Pilots add a stripped 30 g action camera to the roof of a small quadcopter. Design the piece that it hinges on.

- Datum: craft centre on the roof's upper face, nose toward -y, z up.
- The camera hinges on two lugs, 3 mm thick with 6 mm between them, on a 2.5 mm cross bolt.
- The roof is 1.5 mm thick. M2 x 7 screws go through it into posts at (±9, -21); M2 x 6 screws with 1.6 mm nuts below go through at (±10, -10). All heads are 3.5 mm across.
- The roof ends at y = -30.
- In hard flight the camera presses down with 2.2 N. In a fall it may hit the ground first, and the mount should give rather than break.
- 3,000 a year, in red.

A mount that must give in a fall wants an elastomer, and 3,000 a year suits a mould, so it is injection moulded in red TPU, parted at its flat underside. The outer walls of base, lugs and web have 0.7 degrees of draft. The lugs are therefore 3.2 mm thick and 5.8 mm apart at the foot, which becomes 2.95 and 6.05 mm at the hinge hole, where the camera fits.

The hole is 2.6 mm, 10.2 mm above the roof, formed by one side pin through both lugs. A web joins the lugs up to 6 mm, which stiffens them and leaves 4.2 mm below the hole's centre for the camera's tongue to swing.

The base is 3 mm thick but only 1.7 mm under the screw heads. That leaves 3.8 mm of screw for the posts and 2.8 mm for the nuts.

The model, in build123d:

```python
"""Action camera mount."""

from build123d import *

M2_CLEAR = 2.2
EDGE_BREAK = 0.4
SIDES = (1, -1)
FRONT_POSTS = [(s * 9, -21) for s in SIDES]
STACK_PITCH, SMALL_PITCH = 25.5, 20  # the 25.5 x 25.5 and 20 x 20 M2 board patterns
STACK, SMALL_STACK = ([(sx * pitch / 2, sy * pitch / 2) for sy in (-1, 1) for sx in SIDES] for pitch in (STACK_PITCH, SMALL_PITCH))
MOUNT_BOLTS = SMALL_STACK[:2]
DRAFT = 0.7
MOUNT_T, SEAT_T, SEAT_D = 3, 1.7, 4.2
MOUNT_HALF = [(4.6, -22, 1), (4.8, -29.6, 1), (10.9, -29.6, 1.5), (13.1, -7, 2.8), (7.6, -7, 2), (6.6, -9.6, 1)]
LUG_T, LUG_GAP, LUG_W, LUG_Y, LUG_H, LUG_R = 3.2, 5.8, 7.8, -18.2, 13.8, 2.8
LUG_HOLE, LUG_HOLE_Z, LUG_CHAMFER, BRIDGE_H = 2.6, 10.2, 0.5, 6


def mirrored(half):
    return [(-x, *rest) for x, *rest in reversed(half)]


def rounded(corners):
    """A face from corners (x, y, radius)."""
    with BuildSketch(mode=Mode.PRIVATE) as sketch:
        with BuildLine():
            FilletPolyline(*[c[:2] for c in corners], radius=[c[2] for c in corners], close=True)
        make_face()
    face = sketch.face()
    return face if face.normal_at().Z > 0 else -face


with BuildPart(mode=Mode.PRIVATE) as lug:
    with BuildSketch():
        Rectangle(LUG_T, LUG_W)
    extrude(amount=LUG_H, taper=DRAFT)
    fillet(lug.edges().group_by(Axis.Z)[-1].filter_by(Axis.X), LUG_R)
    chamfer([e for e in lug.faces().sort_by(Axis.X)[-1].edges() if e.center().Z > 1], LUG_CHAMFER)
with BuildPart() as mount:
    with BuildSketch():
        add(rounded([*MOUNT_HALF, *mirrored(MOUNT_HALF)]))
    extrude(amount=MOUNT_T, taper=DRAFT)
    chamfer(mount.edges().group_by(Axis.Z)[-1], EDGE_BREAK)
    with Locations((0, LUG_Y)), PolarLocations((LUG_GAP + LUG_T) / 2, 2):
        add(lug.part)
    with BuildSketch():
        with Locations((0, LUG_Y)):
            Rectangle(LUG_GAP + LUG_T, LUG_W)
    extrude(amount=BRIDGE_H, taper=DRAFT)
    with Locations((0, LUG_Y, LUG_HOLE_Z)):
        Cylinder(LUG_HOLE / 2, LUG_GAP + 2 * LUG_T, rotation=(0, 90, 0), mode=Mode.SUBTRACT)
    with Locations(*[(x, y, MOUNT_T) for x, y in FRONT_POSTS + MOUNT_BOLTS]):
        CounterBoreHole(M2_CLEAR / 2, SEAT_D / 2, MOUNT_T - SEAT_T)

result = mount.part
```
